- Shows a robot's state as a glowing ring at the end of its wrist, seen from all sides. LEDs on a board inside light it.
- Datum: the housing's end face, z outward.
- Housing: 78 mm outside, bore 72.8 mm. A foam ring on its end, 2.2 mm free, is to be pressed to 1.5 mm.
- End cap: starts at z = 6, 77.8 mm outside, 72.8 mm inside. Three tongues of the cap, each 48° wide and 1.4 mm thick, reach down to z = 1.5 over the ring's outside, at 30°, 150° and 270°.
- The cap's screws press the stack together. The ring is bonded to the cap first.
- Wiped daily, IP54, 0 to 50 °C.
- Number needed: 1,000 a year.

The ring has to pass light, spread it and take the squeeze of the foam. Translucent polycarbonate, injection-moulded, does all three in one piece.

The visible body runs from z = 1.5 to 6 and is 78 mm across, flush with the housing. Inside it a thinner lip stands out 3 mm toward the housing, past the foam, and 1.5 mm toward the cap. One lip enters the housing's bore and the other the cap, with about 0.2 mm of play a side. They centre the ring.

Three shallow recesses take the cap's tongues with 0.1 mm of play behind them and 0.4 mm at each side, so the light shows as three arcs of 72°. About 2.4 mm of plastic remains behind each tongue, and the ring stays whole.

The inner wall and the outside both taper slightly, so the ring leaves a plain two-part mould along its axis.

The part in FreeCAD (millimetres):

```python
"""Light ring."""

import math
import FreeCAD as App
import Part
from FreeCAD import Vector

COVER_WALL = 2.5
DRAFT = 1
WRIST_MOUTH = 74.5  # the housing's other end, a station along its axis
WRIST_BARREL = ((39, -66), (41, -20), (41.5, 25), (41, WRIST_MOUTH))  # radius, station
WRIST_END_R, WRIST_END = WRIST_BARREL[0]
LIGHT_RING_H = 6
TONGUE_ARC, TONGUE_T = 48, 1.4  # three tongues of the cap part the light ring into three arcs
CAP_GAP = 1.5
LIP = 1.5
POST_ANGLES = (30, 150, 270)
Z_AXIS = Vector(0, 0, 1)


def half_section(points):
    """The face of a turned shape from (radius, z) corners."""
    corners = [Vector(radius, 0, z) for radius, z in points]
    return Part.Face(Part.makePolygon(corners + corners[:1]))


def light_ring_profile():
    r, lip = WRIST_END_R, WRIST_END_R - COVER_WALL - 0.3
    return [(lip - 1.1, -LIP), (lip - 0.05, -LIP), (lip, CAP_GAP), (r, CAP_GAP), (r - 0.1, LIGHT_RING_H), (lip, LIGHT_RING_H),
            (lip - 0.05, LIGHT_RING_H + LIP), (lip - 1.25, LIGHT_RING_H + LIP)]


def cap_tongues(play=0):
    """They reach over the light ring beside the cap's screws, and narrow toward their tips."""
    r, slope = WRIST_END_R - 0.1, (LIGHT_RING_H - CAP_GAP) * math.tan(math.radians(DRAFT))
    sections = []
    for z, inset in ((LIGHT_RING_H, -play), (CAP_GAP, slope - play)):
        half = TONGUE_ARC / 2 - math.degrees(4 * inset / r)
        inner, outer = [Part.makeCircle(radius, Vector(0, 0, z), Z_AXIS, -half, half)
                        for radius in (r - TONGUE_T + inset, r - inset + 4 * play)]
        start, end = [Part.makeLine(inner.Vertexes[k].Point, outer.Vertexes[k].Point) for k in (0, 1)]
        sections.append(Part.Wire([inner, end, outer, start]))
    tongue = Part.makeLoft(sections, True, True)
    return [tongue.rotated(Vector(0, 0, 0), Z_AXIS, a) for a in POST_ANGLES]


diffuser = half_section(light_ring_profile()).revolve(Vector(0, 0, 0), Z_AXIS, 360)
# the seam of the turned faces goes where a tongue cuts it away
diffuser = diffuser.rotated(Vector(0, 0, 0), Z_AXIS, POST_ANGLES[0])
diffuser = diffuser.cut(cap_tongues(play=0.1))

result = diffuser
Part.show(result)
```
